A packing robot's base has a cable chamber that is open below, and this part closes it to IP67. Positions are x ahead of the column's axis and y to each side. The mouth has a front edge at x 192 with corners of 40, a round part of 216 about the axis, sides near y 195 and a back edge at x −412 with corners of 22. Round it runs a recessed seat 16 wide, 28 above the floor and facing down, with a gasket below it that is 1.6 thick when squeezed. M6 threads lie on both sides at (200, 48), at 224 from the axis at 43°, 70° and 97°, and at (−130, 211), (−228, 203), (−324, 203), (−411, 195) and (−420, 65). A greased cable coil slides on the part, and a drum turns 3 above the seat. Make 300 a year.

A flat lid is enough, laser cut from mild steel and zinc plated, since it faces a wet floor. The smooth upper side lets the coil slide.

**Outline.** It follows the mouth at a distance of 15.5, which leaves 0.5 of play in the recess and covers the seat. Eighteen holes of 6.6 match the threads.

**Thickness.** IP67 means a metre of water, 0.01 MPa, pushing the plate up towards the drum. Taken as a simply supported plate 420 wide, a 4 mm sheet rises by 0.0073 × 0.01 × 420⁴ / 1.23 × 10⁶ = about 1.8 mm. The gasket sets the plate 1.6 below the seat, so the drum is 4.6 away and stays clear. At 3 mm the plate would rise by 4.4 and all but touch.

**Floor.** Plate and gasket take 5.6 of the 28 mm. With low button heads of 3.3, about 19 stays free below.

The model, in FreeCAD:

```python
"""Under plate. z = 0 is its underside, 22.4 above the floor."""

import FreeCAD as App
import Part
from FreeCAD import Vector
from math import asin, atan2, cos, hypot, pi, radians, sin


def polar(r, angle):
    return r * cos(radians(angle)), r * sin(radians(angle))


BASE_REAR = -438


class Eye:
    def __init__(self, u, v, r):
        self.u, self.v, self.r = u, v, r


def heading(a, b):
    return atan2(b.v - a.v, b.u - a.u) - asin((b.r - a.r) / hypot(b.u - a.u, b.v - a.v))


def outline(rows, inset=0):
    """A face of lines and tangent arcs, anticlockwise round Eye(u, v, r) circles (hollow if r < 0) and (u, v, r) rounded corners."""
    plain = [row if isinstance(row, Eye) else Eye(row[0], row[1], 0) for row in rows]
    eyes = []
    for k, row in enumerate(rows):
        if not isinstance(row, Eye):
            come = heading(plain[k - 1], plain[k])
            bend = (heading(plain[k], plain[(k + 1) % len(rows)]) - come + pi) % (2 * pi) - pi
            r = row[2] if bend > 0 else -row[2]
            row = Eye(row[0] - r * sin(come + bend / 2) / cos(bend / 2), row[1] + r * cos(come + bend / 2) / cos(bend / 2), r)
        eyes.append(Eye(row.u, row.v, row.r - inset))

    def rim(eye, t):
        return Vector(eye.u + eye.r * sin(t), eye.v - eye.r * cos(t), 0)

    edges = []
    for k, eye in enumerate(eyes):
        after = eyes[(k + 1) % len(eyes)]
        come, go = heading(eyes[k - 1], eye), heading(eye, after)
        sweep = (go - come) % (2 * pi) if eye.r > 0 else -((come - go) % (2 * pi))
        if eye.r:
            edges.append(Part.Arc(rim(eye, come), rim(eye, come + sweep / 2), rim(eye, go)).toShape())
        edges.append(Part.LineSegment(rim(eye, go), rim(after, go)).toShape())
    return Part.Face(Part.Wire(edges))


def both_sides(rows):
    """The rows of the half with v > 0, and their mirror image."""
    return rows + [Eye(r.u, -r.v, r.r) if isinstance(r, Eye) else (r[0], -r[1], r[2]) for r in rows[::-1]]


CLEARANCE = {3: 3.4, 4: 4.5, 5: 5.5, 6: 6.6, 8: 9, 10: 11, 12: 13.5}

BASE_CHAMBER = both_sides([Eye(152, 90, 40), Eye(0, 0, 216), (-200, 195, 200), (BASE_REAR + 26, 196, 22)])
UNDER_SCREWS = [(x, side * y) for x, y in ((200, 48), *(polar(224, angle) for angle in (43, 70, 97)), (-130, 211), (-228, 203), (-324, 203), (-411, 195), (-420, 65)) for side in (1, -1)]
thickness = 4

plate = outline(BASE_CHAMBER, -15.5).extrude(Vector(0, 0, thickness))
holes = [Part.makeCylinder(CLEARANCE[6] / 2, thickness + 2, Vector(x, y, -1)) for x, y in UNDER_SCREWS]

result = plate.cut(holes)
Part.show(result)
```
